A torch-cleaning station travels with a welding robot, held out in front of the steel riser that the arm stands on. This beam is the level part of its support. Datum: the riser's flat front face, at the height of the beam's axis.
- Riser face: 250 mm wide, beam welded square to it. A plate overhangs the face by 75 mm, 65 mm above the axis.
- Post: same section as the beam. Its axis meets the beam's 430 mm from the face and leans outward, 28° from upright. The two are welded.
- Carried weight: 15 kg, centred 600 mm from the face.
- The torch can press down with 200 N, 800 mm from the face. Bending of the beam may let that point sink by 0.2 mm at most.
- Welding spatter; 150 a year.

Stiffness decides the section. The weight alone gives 15 × 9.81 × 600 / 27,800 = 3 MPa in an 80 × 80 × 4 tube, which is next to nothing.

Under the torch's push the loaded point sinks by 200 × (430³/3 + 430² × 370 + 430 × 370²) / (210,000 × 1.11 × 10⁶) = 0.13 mm. A 60 × 60 × 4 tube has 39% of the stiffness and would give 0.34 mm, over the limit. The 80 mm tube stays 25 mm below the overhanging plate, but the plate reaches out 75 mm, and a welding torch can't be angled at the tube's top edge under it. So the beam is welded to the riser before the plate goes on; the plate's seam above the beam is then made inside the riser's tube, while its lower end is still open.

S235 box tube needs only two saw cuts. One end is square for the riser. The other is cut 31° off square, half of the 62° turn between beam and post, so that two equal tubes meet edge to edge and can be welded all round. The long side is 454 mm, the short one 406.

The model, in CadQuery:

```python
"""Outrigger beam. It lies along z: the post's axis meets its own at the origin, the riser's face is at z = 430, and x points down."""

import math
import cadquery as cq

RISER = 250
RIGGER = 80
RIGGER_WALL = 4
RIGGER_R = 8
RIGGER_X = -555
RIGGER_TILT = 28
SIDE = "XZ"  # outlines in x and z; it faces -y


def box_tube(w, h, wall, r, plane, start, end):
    base = cq.Workplane(plane).workplane(offset=start)
    outer = base.rect(w, h).extrude(end - start).edges("|Z").fillet(r)
    inner = base.rect(w - 2 * wall, h - 2 * wall).extrude(end - start).edges("|Z").fillet(r - wall)
    return outer.cut(inner)


RIGGER_MITRE = (90 - RIGGER_TILT) / 2
length = -RIGGER_X - RISER / 2
mitre = -RIGGER_MITRE

rise = RIGGER * math.tan(math.radians(mitre))
tube = box_tube(RIGGER, RIGGER, RIGGER_WALL, RIGGER_R, "XY", -RIGGER, length)
tube = tube.cut(
    cq.Workplane(SIDE)
    .polyline([(-RIGGER, -rise), (-RIGGER, -2 * RIGGER), (RIGGER, -2 * RIGGER), (RIGGER, rise)])
    .close()
    .extrude(RIGGER, both=True)
)

result = tube
```
